Please design the shelf of a benchtop vacuum drying oven. It carries a 240 x 240 mm tray or vessels, 10 kg in all, and should pass heat into them, as there is hardly any air at 133 Pa. The chamber walls may reach 245 °C. It meets water and alcohol vapour and is wiped with alcohol.

It slides in two channel runners. Measure from the chamber's mid-plane, its back wall and the top of the runners' lower legs. The webs stand 148.8 mm either side. The lower legs reach in to 141 mm and the upper ones to 136 mm, 13.6 mm above. The runners lie 11 to 279 mm from the back wall, and the chamber's mouth is at 300 mm. Under each upper leg sits a stop, 1.2 mm thick, from 136 to 147 mm, with its rear face at 177 mm.

Drawn 175 mm, a shelf loaded in its middle must be caught; held level, it comes right out. It must not go in back to front. We build 2,000 a year.

The shelf has to carry 10 kg, conduct heat and stay in its runners when drawn. I laser-cut and fold it from 1.9 mm aluminium 5052, which conducts roughly eight times as well as stainless 304. Across the 282 mm between the lower legs, 98 N spread evenly gives 98 x 282 / 8 / (285 x 1.9² / 6) = 20 MPa, without counting the flanges.

The top is 295 mm wide, which leaves 1.3 mm a side, and 285 mm deep, so it ends 15 mm inside the mouth.

The rear edge turns up 10 mm. This lip is 290 mm wide and reaches 9 mm under each upper leg. With the load's centre 38 mm in front of the runners, it holds the shelf down with 100 x 38 / 104 = 37 N. Level, it passes 0.5 mm under the stops; when the shelf hangs forward, it rises and meets them.

The front edge turns down 20 mm. At 290 mm wide, this apron cannot enter between the lower legs.

The part in CadQuery (millimetres):

```python
"""Shelf. In front an apron, too wide to enter the runners, and behind a lip that runs under their upper legs.
The origin is the middle of the top's rear edge."""

import math

import cadquery as cq

GA14 = 1.9
SHELF_W = 295
SHELF_D = 285
SHELF_APRON = 20
SHELF_LIP = 10


def fold(y, z, inward, rise, height, t):
    """A square flange on the outer corner line at y, z. The sheet lies inward of it and ends two thicknesses
    short of the line; inward and rise are the signs of the directions along y and z."""

    def at(u, v):
        return (y + inward * u, z + rise * v)

    outer = 2 * t - 2 * t * math.sqrt(0.5)
    inner = 2 * t - t * math.sqrt(0.5)
    return (
        cq.Workplane("YZ")
        .moveTo(*at(2 * t, 0))
        .threePointArc(at(outer, outer), at(0, 2 * t))
        .lineTo(*at(0, height))
        .lineTo(*at(t, height))
        .lineTo(*at(t, 2 * t))
        .threePointArc(at(inner, inner), at(2 * t, t))
        .close()
        .extrude(half, both=True)
    )


half = SHELF_W / 2 - 2.5
shelf = (
    cq.Workplane("XY", origin=(0, -SHELF_D / 2, -GA14))
    .box(SHELF_W, SHELF_D - 4 * GA14, GA14, centered=(True, True, False))
    .edges("|Z")
    .fillet(2)
    .union(fold(-SHELF_D, 0, 1, -1, SHELF_APRON, GA14))
    .union(fold(0, -GA14, -1, 1, SHELF_LIP + GA14, GA14))
)

result = shelf
```
